Steel decks let wooden pallets slide, so the right-hand deck of our pallet shuttle needs a covering. Take the inner edge of its flat as datum, at mid-length. The flat is 197 mm wide and 1,090 mm long; beyond it the sheet bends down on both sides. Two wheel openings cut in from the outer edge, 40 mm deep and 70 mm long, centred 343 mm either side of the middle. The covering bears half of a 1,500 kg pallet, which the shuttle starts and stops at 0.5 m/s². Stored pallets hang 28 mm above the bare deck, and at least 25 mm must stay free. Expect dust and some oil from trucks. One for each shuttle, 150 a year.

Holding the pallet takes little grip: 0.5 / 9.81 = 0.05 of its weight. Any rubber gives that, so oil decides, and I choose NBR. It is cut from sheet by laser, which needs no cutting die, and glued down.

The sheet is 1.5 mm thick. Anything on the deck comes off the gap under stored pallets, and this leaves 26.5 mm.

It covers the whole flat, 197 by 1,090 mm, and stops where the steel starts to bend, since an edge glued over a bend would peel. Spread over the full area, 7.4 kN is only 0.035 N/mm²; under a pallet's boards it is more, but still light for rubber. The two notches follow the wheel openings, with 4 mm radii inside, so no flap can reach a tyre.

The model, in CadQuery:

```python
"""Right mat."""

import cadquery as cq

LENGTH = 1100
AXLE_Y = 343
APRON_T = 5
LID_Y = LENGTH / 2 - APRON_T
NOTCH_X = 415
NOTCH_W = 70
MARK_X, MARK_W = 451, 16  # centre mark in the outer edge, which only the left-hand mat has
MAT_T, MAT_IN, MAT_OUT = 1.5, 258, 455
marked = False

width = MAT_OUT - MAT_IN
mat = (
    cq.Workplane("XY")
    .box(width, 2 * LID_Y, MAT_T, centered=(False, True, False))
    .pushPoints([(width, -AXLE_Y), (width, AXLE_Y)])
    .rect(2 * (MAT_OUT - NOTCH_X), NOTCH_W)
    .cutThruAll()
    .edges("|Z and (not <X) and (not >X)")
    .fillet(4)
)
if marked:
    mat = mat.cut(
        cq.Workplane("XY")
        .center(width, 0)
        .rect(2 * (MAT_OUT - MARK_X), MARK_W)
        .extrude(MAT_T)
    )

result = mat
```
